The wire clamp of a bonding head rocks on a cross pin. A small spring pulls it sideways against a spacer, so that its jaws stay in line with the tool. We need the piece on the clamp's arm that this spring pulls on.

Datum: centre of the ultrasonic horn's rear face; the horn points forward.

- **Seat in the arm:** a 1.5 mm hole, 11 mm long, parallel to the horn, 7.5 mm left and 9.5 mm up. Its mouth is 3 mm ahead. An M2 cross thread meets it halfway.
- **Spring:** runs level to the right, 10 mm ahead and 10.2 mm down, under the horn. It pulls with about 0.17 N/mm x 5.4 mm = 0.9 N. Its hook must not slip off.
- **Keep clear of:** the horn, 10 mm in diameter, and a screw head that reaches 8 mm ahead, from 5.8 to 11.2 mm left, at the horn's height.
- The arm rocks by about 1° for every wire.
- Clean room. 120 a year.

The seat is above the horn and the spring below it, so the part has to reach down past the horn's side. A bent wire does this in very little room. I use 1.4 mm 304 stainless, which fits the 1.5 mm hole and needs no plating.

- **Upper leg:** 10 mm of it sits in the hole. An M2 set screw holds it and stops the spring from turning it.
- **Bend:** 90° at a 3 mm radius brings the lower leg 10 mm ahead of the datum. There it passes 1.3 mm in front of the screw head and 1.8 mm beside the horn.
- **Lower leg:** it ends 12.5 mm below the horn's axis. The pull bends it with 0.9 x 19.7 = 17.7 N·mm, over 0.27 mm³, which is 66 MPa. 304 yields above 200 MPa.
- **Foot:** the end is upset to a head of 2.5 x 0.8 mm, which keeps the hook from sliding off. The other end stays plain, to enter the hole.

Tumbling removes burrs.

The part in OpenSCAD (millimetres):

```openscad
// Side post. The side spring pulls on its foot, and keeps the clamp arm against its spacer.

$fn = 96;

eps = 0.01;

SIDE_SPRING_AT = [-6.8, -10, -10.2];
SIDE_POST_D = 1.4;
SIDE_POST_Z = 9.5;
SIDE_POST_SEAT = [-3, 8];
SIDE_POST_BEND = 3;
SIDE_POST_HEAD = [2.5, 0.8];  // diameter, length

SIDE_POST_X = SIDE_SPRING_AT[0] - SIDE_POST_D / 2;
SIDE_POST_END = SIDE_POST_SEAT[1] - 1;
SIDE_POST_FOOT = -12.5;

// Rod along two straight legs with a round bend.
module bent_rod() {
    bend_y = SIDE_SPRING_AT[1] + SIDE_POST_BEND;
    bend_z = SIDE_POST_Z - SIDE_POST_BEND;

    translate([SIDE_POST_X, bend_y - eps, SIDE_POST_Z])
        rotate([-90, 0, 0])
            cylinder(d = SIDE_POST_D, h = SIDE_POST_END - bend_y + eps);

    translate([SIDE_POST_X, bend_y, bend_z])
        rotate([90, 0, 90])
            rotate([0, 0, 90])
                rotate_extrude(angle = 90)
                    translate([SIDE_POST_BEND, 0])
                        circle(d = SIDE_POST_D);

    translate([SIDE_POST_X, SIDE_SPRING_AT[1], SIDE_POST_FOOT])
        cylinder(d = SIDE_POST_D, h = bend_z - SIDE_POST_FOOT + eps);
}

union() {
    bent_rod();
    translate([SIDE_POST_X, SIDE_SPRING_AT[1], SIDE_POST_FOOT])
        cylinder(d = SIDE_POST_HEAD[0], h = SIDE_POST_HEAD[1]);
}
```
